- Neighbours: two upright box posts of a robot's column, each 120 mm wide, 250 mm deep and 6 mm in wall, 230 mm apart, their backs in one plane. They stand 2,836 mm tall between a turntable and a head plate; all are welded.
- Job: make the posts work as one against side loads from the swinging arm, about 1.3 kN in normal work, and close the bay behind a moving counterweight.
- The counterweight passes 8 mm in front of the posts' back plane. At its lowest in normal work its underside is 160 mm above the foot, and the ends of its tie rods 106 mm; if the lift overruns, both come 25 mm lower before its buffers are met, and a little more as these give.
- A 12 mm motor cable leaves the bay near the foot, about 105 mm up.
- For service, the 152 kg counterweight is parked against this part: two M12 threads, 60 mm each side of the middle, nominally 2,760 mm above the foot.
- Hands reach the outer face. One a robot, 200 a year.

Two posts bending separately have only 21.5 × 10⁶ mm⁴ sideways. Joined by a web that carries the shear, their 4,224 mm² sections work 175 mm from the middle: 2 × 4,224 × 175² adds 259 × 10⁶, up to 13 times the stiffness in all. A flat sheet along the whole height does that, and closes the bay as well, except at the cable's window, which gets a cover.

I use 5 mm S235, laser-cut, over the full 2,836 mm. It is 420 mm wide on a column of 470, which leaves a 25 mm step on each post for a fillet weld.

The cable gets a window of 110 x 150 mm that starts 20 mm above the foot, with 15 mm corner radii. Left open, it would be a hazard: a hand fits through, and the counterweight comes down 10 mm past the window's top edge, its tie rods 64 mm, and on an overrun at least 35 and 89 mm. So the plate has four M4 threads, 65 mm each side of the middle and 40 and 150 mm above the foot, for a 2 mm steel cover of 150 x 160 mm with an edged slot of 16 x 30 mm for the cable. The cover is a piece of its own, which I ask of the column's designer; the robot mustn't run without it. Its slot lies 105 mm above the foot and 30 mm right of the middle, seen from outside: at the middle a corner of the slew gearbox stands under 5 mm off the sheet, and would block the cable's way up. M4 x 8 screws end 1 mm inside the sheet, 7 mm clear of the weight. The slot alone can leave 16 x 18 mm open beside the cable, enough for a finger, so a 3 mm rubber sheet of 40 x 50 mm with a 12 mm hole is bonded behind it, inside the window. For parking there are two upright slots, 40 mm long and 13.5 mm wide, because the chains and welds won't bring the threads to an exact height. The weight stands 8 mm off the sheet, so the bolts can't clamp it: tightened hard, they would bend the sheet. They go in hand-tight, and the weight is let down until both rest on the slots' lower ends before its chains come off; otherwise it can drop up to 28 mm. Each bolt then carries about 750 N, which bends it with some 80 MPa. All edges on the outer face are broken by 0.5 mm.

CAD program (OpenSCAD, mm):

```openscad
// Back plate, lying flat: x runs up from the foot, and z = 0 is the outer face.

$fn = 96;
eps = 0.01;

LIFT_DOWN = 720;
CLEAR_12 = 13.5;
EDGE_BREAK = 0.5;  // at 45 degrees, on the cut edges that a hand meets
TABLE_T = 25;
TABLE_Z = 105;
TABLE_TOP = TABLE_Z + TABLE_T;
POST_TOP = 2966;
POST_L = POST_TOP - TABLE_TOP;
BACK_W = 420;
BACK_T = 5;
BACK_WINDOW = [110, 150, 20];  // the window: width, height, sill
WINDOW_SCREWS = [for (x = [40, 150], y = [-65, 65]) [x, y]];  // they hold the window's cover
SLAB_T = 50;
WEIGHT_TOP = 2170;
PARK_X = 60;
PARK_SLOT = 40;
OVERRUN = 25;
PARK_Z = WEIGHT_TOP - SLAB_T / 2 + LIFT_DOWN + OVERRUN;

module back_plate_blank() {
    hull() {
        translate([EDGE_BREAK, -BACK_W / 2 + EDGE_BREAK, 0])
            cube([POST_L - 2 * EDGE_BREAK, BACK_W - 2 * EDGE_BREAK, BACK_T]);
        translate([0, -BACK_W / 2, EDGE_BREAK])
            cube([POST_L, BACK_W, BACK_T - EDGE_BREAK]);
    }
}

// places its children at the centres of the corner arcs
module at_corners(length, width, r) {
    for (x = [-1, 1], y = [-1, 1])
        translate([x * (length / 2 - r), y * (width / 2 - r), 0])
            children();
}

// a through opening with round corners, its edge broken on the outer face
module opening(length, width, r) {
    hull()
        at_corners(length, width, r)
            translate([0, 0, -eps])
                cylinder(h = BACK_T + 2 * eps, r = r);
    hull()
        at_corners(length, width, r)
            translate([0, 0, -eps])
                cylinder(h = EDGE_BREAK + eps, r1 = r + EDGE_BREAK + eps, r2 = r);
}

module screw_hole(d) {
    translate([0, 0, -eps]) {
        cylinder(h = BACK_T + 2 * eps, d = d);
        cylinder(h = EDGE_BREAK + eps, r1 = d / 2 + EDGE_BREAK + eps, r2 = d / 2);
    }
}

difference() {
    back_plate_blank();

    translate([BACK_WINDOW[2] + BACK_WINDOW[1] / 2, 0, 0])
        opening(BACK_WINDOW[1], BACK_WINDOW[0], 15);

    for (y = [-PARK_X, PARK_X])
        translate([PARK_Z - TABLE_TOP, y, 0])
            opening(PARK_SLOT, CLEAR_12, CLEAR_12 / 2);

    for (p = WINDOW_SCREWS)
        translate(p)
            screw_hole(4);  // M4
}
```
